The belt pulley on a press's motor must stay against its shaft shoulder. A bolt in the shaft's end holds it, and something must carry the bolt's pull over to the pulley.

- Pulley end: flat, 54 mm across, standing 1 mm beyond the shaft's end.
- Pulley bore: 28 mm, with a keyway 8 mm wide that reaches 17.3 mm from the axis.
- Bolt: hexagon M10 x 25, 16 mm across flats. The thread in the shaft is 22 mm deep from its end.
- The belts pull square to the shaft, so the bolt's own pull is the load.
- Speed 1430 rpm, under a closed hood.
- Quantity: 60 a year.

A plain turned washer of C45, 6 mm thick, does this. For 60 a year it is drilled, faced and parted off from round bar, without any tooling.

The outside is 40 mm. The keyway's corners lie 17.8 mm from the axis, so the washer still bears 2.2 mm beyond them and has a full ring of pulley under it. It stays 7 mm inside the edge of the pulley's end.

The hole is 10.5 mm, which gives the M10 bolt 0.25 mm all round and keeps the washer nearly central at 1430 rpm.

The thickness is 6 mm. The bolt then reaches 25 - 6 - 1 = 18 mm into the shaft, 1.8 times its diameter, and ends 4 mm short of the thread's end. With a washer under 2 mm the bolt would run out of thread before it clamped the pulley.

At 4 mm the washer would dish towards the shaft's end, and the bolt would lose its pull. An M10 bolt of class 8.8, tightened to the usual 48 N m, pulls with about 27 kN. Its head presses about 7.5 mm from the axis and the pulley carries at 14 mm, so the ring is bent with 27,000 x 6.5 / (2 x 3.14) = 27,900 N mm. Its section is 14.75 mm wide, and at 4 mm C45 with a yield point of 305 N/mm2 gives way at 305 x 14.75 x 4 x 4 / 4 = 18,000 N mm. At 6 mm it carries 305 x 14.75 x 6 x 6 / 4 = 40,500 N mm, 1.45 times what the bolt asks.

The part in OpenSCAD (millimetres):

```openscad
// Pulley washer.

$fn = 192;

bore = 10.5;
d = 40;
h = 6;  // at 4 the bolt's pull would dish it

eps = 0.01;

difference() {
    cylinder(d = d, h = h);
    translate([0, 0, -eps])
        cylinder(d = bore, h = h + 2 * eps);
}
```
